- Holds two push buttons beside the deck of a bench robot, where the operator's thumb falls. One on each side, the same part turned round: 40 a year.
- Datum: the base's outer side face, level with the deck top, midway between the buttons.
- Buttons: 16 mm thread 12 mm long, nut 19 mm across flats and 3 mm high, terminals reaching 30 mm below the seat. They point up, 26 mm apart front to back.
- The leads enter the base through a 12 mm grommet, centred 28 mm below the datum.
- The base wall is 1.5 mm steel, reachable from inside for screws.
- Load: a 50 N push on one button.
- Nothing limits its length or how far down it goes.

The base wall can close one side, so this is a block with a single pocket, open toward the base. At 40 a year, milling it from aluminium beats folding and welding a small box.

It stands 25 mm out, 60 long and 48 high. The pocket is 23 mm deep behind a 2 mm outer wall, which leaves the 19 mm nut 1 mm from that wall when a flat faces it. The nut can't be turned there: its corners reach 11 mm from its centre, and the wall stands at 10.5 mm. So the wall holds the nut while the button is screwed in from above, before its leads are joined. The pocket reaches 37 mm down, 7 mm below the terminals, so the leads can turn toward the grommet. The top is 3 mm thick, well within the buttons' thread, with two 16.2 mm holes.

The lowest 11 mm stays solid for two M4 threads, entered from inside the base 5.5 mm above the bottom edge. A 50 N push acts 12.5 mm from the wall and tips the box about that edge: 50 x 12.5 / 5.5 = 114 N, shared by two M4 screws. No screw shows outside.

The part in FreeCAD (millimetres):

```python
"""Button box."""

import math
import FreeCAD as App
import Part
from FreeCAD import Vector

PITCH = {2: 0.4, 2.5: 0.45, 3: 0.5, 4: 0.7, 5: 0.8, 6: 1, 8: 1.25}
button_hole = 16.2
sheet = 1.5
box_w, box_l, box_h, box_button_pitch = 25, 60, 48, 26
box_top = 3
box_wall = 2
DOWN = Vector(0, 0, -1)
RIGHT = Vector(1, 0, 0)


def both(half, about=0):
    return (about - half, about + half)


def size(span):
    return span[1] - span[0]


def block(xs, ys, zs, radius):
    """A box between limits, with its edges along x rounded."""
    shape = Part.makeBox(size(xs), size(ys), size(zs), Vector(xs[0], ys[0], zs[0]))
    edges = [e for e in shape.Edges if e.BoundBox.XLength > size(xs) / 2]
    return shape.makeFillet(radius, edges)


def bore(shape, d, depth, spots, direction):
    """Holes from spots into the piece."""
    for spot in spots:
        shape = shape.cut(Part.makeCylinder(d / 2, depth, spot, direction))
    return shape


def tapped(shape, d, length, grip, spots, direction):
    """The threads for a set of screws; a blind one runs 1.5 pitches past the tip, and its drill 2 more."""
    pitch = PITCH[d]
    depth = math.ceil(2 * (length - grip + 1.5 * pitch)) / 2
    shape = bore(shape, d, depth, spots, direction)
    return bore(shape, d - pitch, depth + 2 * pitch, spots, direction)


box_button_places = [Vector(box_w / 2, y, 0) for y in both(box_button_pitch / 2)]
box_screws = [Vector(0, y, 5.5 - box_h) for y in both(18)]

box = block((0, box_w), both(box_l / 2), (-box_h, 0), 1)
# A milled pocket, with round corners
box = box.cut(block((0, box_w - box_wall), both(box_l / 2 - box_top), (11 - box_h, -box_top), 3))
box = bore(box, button_hole, box_top, box_button_places, DOWN)
box = tapped(box, 4, 10, sheet, box_screws, RIGHT)

result = box
Part.show(result)
```
